- Visible lid in the middle of a robot's status lamp. It also holds the lamp's circuit board down.
- Heights are from the top of the deck that carries the board.
- The deck is 2.5 mm thick and the board on it 1.6 mm. Both have three clearance holes on a 44 mm circle, 3.2 mm in the board, reached from below the deck.
- A translucent ring surrounds the lid. Its opening is 62.4 mm across, with an inward ledge at 12 mm height, 58 mm inside. The opening's top edge is at 13.7 mm.
- The robot is rated IP54: splashes on the lamp must not reach the board.
- LEDs on the board light the ring, so the space between must stay open.
- Load: an occasional hand on top.
- Yearly need: 400.

One piece can be both lid and clamp: a disc with three posts that stand on the board. Screws from below pull the posts down, so no screw shows on top.

The disc is 62 mm across, 0.2 mm clear of the ring all round. It is 2 mm thick and rests on the ledge at 12 mm, so its top comes to 14 mm. Glue on the ledge joins it to the ring and keeps splashes out. The posts are 6.6 mm thick and start at 1.6 mm, on the board's face. Thin posts leave the light its way out.

Each post has a 2.3 mm blind hole for a 2.9 × 13 mm tapping screw. The screw passes 4.1 mm of deck and board and has 8.9 mm left for the post. The hole ends 2.4 mm under the top face.

I print it in PA12 powder and paint it. At 400 a year that saves a mould, and thick posts behind a thin moulded face would leave sink marks.

CAD program (CadQuery, mm):

```python
"""Top disc. The deck's top, from which the brief counts heights, lies at z = 169."""

import cadquery as cq

LEAD = 0.3  # chamfer round the top edge
DECK_Z = 169
LAMP_TOP = 183
DISC_R = 31
POST_R = 22
BOARD_T = 1.6

LAMP_POSTS = cq.Workplane("XY", origin=(0, 0, DECK_Z + BOARD_T)).polarArray(POST_R, 0, 360, 3)

disc = (
    cq.Workplane("XY", origin=(0, 0, LAMP_TOP - 2))
    .circle(DISC_R)
    .extrude(2)
    .faces(">Z")
    .edges()
    .chamfer(LEAD)
    .union(LAMP_POSTS.circle(3.3).extrude(LAMP_TOP - DECK_Z - BOARD_T - 1, combine=False))
    .cut(LAMP_POSTS.circle(1.15).extrude(10, combine=False))
)

result = disc
```
